Two of these rails, one in front and one behind, tie the corner posts of a 900 kg floor cabinet together under its roof.

- The posts are 60 mm square and stand 880 mm apart. The rail's top must be level with theirs, because the roof lies on both.
- The roof is held by M5 screws at 50, 310, 570 and 830 mm from the left post, 30 mm behind the rail's front face. Its holes are 6.5 mm.
- In front, a door post 60 x 30 mm ends under the rail's middle, flush with its front face.
- Roof fans leave the rear rail 70 mm from front to back.
- The cabinet is lifted by eyes in the post tops. Two eyes may carry everything, with slings leaning up to 45°. That presses the posts together with up to 4,400 N, which acts at the eyes' rings, up to 55 mm above the post tops.
- The frame is welded, and its errors must not spoil the roof's fit.
- 400 pieces a year, for a dry hall.

The sling load runs along the rail, and the roof needs a level seat with threads in it. A square tube does both. I take S235 tube, 60 x 60 x 3 mm, sawn to 880 mm. It is as wide as the posts, so top and front come out flush and the weld can run all round. Its bead is ground flush on top and in front, so that the roof lies level. It also leaves 10 mm to the fans.

The compression is 4,400 N / 665 mm² = 7 N/mm² at a screw hole. The rings pull 85 mm above the rail's axis, which bends it as well, by at most 4,400 N x 85 mm / 11,600 mm³ = 32 N/mm². Together that is 39 N/mm², a sixth of the steel's yield strength of 235, so the load does not set the wall. The M5 screws thread into it directly, and 3 mm gives them 3 / 0.8 = nearly four turns without nuts inside a closed tube.

The four holes go through the upper wall only. They are drilled and tapped from a template after the frame is welded, since the roof spans several members. The roof's wider holes take up what error is left. Then the threads are plugged, and powder coating follows, together with the frame.

The part in FreeCAD (millimetres):

```python
"""Top rail. The origin is the middle of the tube; x runs to the right, y to the back and z up."""

import FreeCAD as App
import Part
from FreeCAD import Vector


def row(count, pitch, middle=0):
    return [middle + (k - (count - 1) / 2) * pitch for k in range(count)]


WIDTH = 1000
TUBE, TUBE_R = 60, 2
RAIL_WALL = 3
SPAN = WIDTH - 2 * TUBE
ROOF_SCREW_XS = row(4, 260)


def block(x, y, z):
    return Part.makeBox(x, y, z, Vector(-x / 2, -y / 2, -z / 2))


def cross_tube(deep, high, wall, length=SPAN):
    outer = block(length, deep, high)
    long_edges = [e for e in outer.Edges if e.BoundBox.XLength > length / 2]
    outer = outer.makeFillet(TUBE_R, long_edges)
    return outer.cut(block(length, deep - 2 * wall, high - 2 * wall))


rail = cross_tube(TUBE, TUBE, RAIL_WALL)
for x in ROOF_SCREW_XS:
    rail = rail.cut(Part.makeCylinder(5 / 2, TUBE, Vector(x, 0, 0)))

result = rail
Part.show(result)
```
